Holding an air cylinder to a fixed plate is half of this part's job; the other half is to stop the slide that the cylinder drives. Measured from the cylinder's axis, the cylinder has a 45 mm square front cap with a 30 mm spigot and four M6 threads on a 32.5 mm square, and the fixed plate offers an upright face from 26 to 44 mm above the axis, with two M8 threads 35 mm up and 28 mm apart. The slide's top face passes 30 mm below the axis and has a slot 18 mm wide and 208 mm long, with 3.5 mm corners, whose ends must meet the part after exactly 198 mm of travel; each cylinder pushes with 482 N, one stop may have to take 965 N, and 600 pieces are needed a year.

Slot length less travel leaves 208 − 198 = 10 mm, so the part is a flat plate 10 mm thick. I mill it from S235 flat in two set-ups and blacken it.

A tongue 10 mm wide reaches 36 mm below the axis, 6 mm into the slot. Its width fits the 11 mm flat between the slot's corners, and 6.5 mm fillets join it to the body.

The stop force acts about 33 mm below the axis. The weakest section runs across the spigot bore, where 14.9 mm of width remains: 482 x 33 / 248 = 64 MPa, without counting on the cylinder's cap. If one tongue takes 965 N, the stress is 128 MPa, still well below the steel's 235 MPa yield.

The body is 45 mm wide, like the cap. A 30.1 mm bore centres the spigot, and clearance holes take the M6 screws from the front and the M8 screws from behind.

The model, in CadQuery:

```python
"""Cylinder mount. ISO 15552 mounting face, bore 32: four holes on 32.5, a bore for the spigot."""

import cadquery as cq

CLEAR = {5: 5.5, 6: 6.6, 8: 9}  # clearance holes
SIDES = (-1, 1)
BAR_T = 20
GUIDE_H = 30
SLIDE_T = 17
DATUM_H = 2
TOP_T = 18
SPACER_H = 28
CYL_Z = 65
CYL_W = 45
CYL_SQUARE = 32.5
SPIGOT_D = 30
MOUNT_T = 10
MOUNT_DROP = 2
MOUNT_SCREW_X = 14
SPIGOT_PLAY = 0.1
TONGUE_W, TONGUE_DIP, TONGUE_R = 10, 6, 6.5
SLIDE_Z = BAR_T - DATUM_H
DECK_Z = SLIDE_Z + SLIDE_T
RAIL_Z = DECK_Z - DATUM_H
SPACER_Z = RAIL_Z + GUIDE_H
TOP_Z = SPACER_Z + SPACER_H
MOUNT_SCREW_Z = TOP_Z + TOP_T / 2 - CYL_Z
MOUNT_TOP = TOP_Z + TOP_T - MOUNT_DROP - CYL_Z
TONGUE_END = DECK_Z - TONGUE_DIP - CYL_Z

plate = (
    cq.Workplane("XZ")
    .center(0, (MOUNT_TOP - CYL_W / 2) / 2)
    .rect(CYL_W, MOUNT_TOP + CYL_W / 2)
    .extrude(MOUNT_T)
)
tongue = (
    cq.Workplane("XZ")
    .center(0, TONGUE_END / 2)
    .rect(TONGUE_W, -TONGUE_END)
    .extrude(MOUNT_T)
)
holes = (
    cq.Workplane("XZ")
    .circle((SPIGOT_D + SPIGOT_PLAY) / 2)
    .rarray(CYL_SQUARE, CYL_SQUARE, 2, 2)
    .circle(CLEAR[6] / 2)
    .pushPoints([(s * MOUNT_SCREW_X, MOUNT_SCREW_Z) for s in SIDES])
    .circle(CLEAR[8] / 2)
    .extrude(MOUNT_T)
)

# inner corners where the tongue leaves the plate
corners = cq.selectors.BoxSelector(
    (-TONGUE_W / 2 - 1, -MOUNT_T, -CYL_W / 2 - 1),
    (TONGUE_W / 2 + 1, 0, -CYL_W / 2 + 1),
)
mount = plate.union(tongue).edges("|Y").edges(corners).fillet(TONGUE_R).cut(holes)

result = mount
```
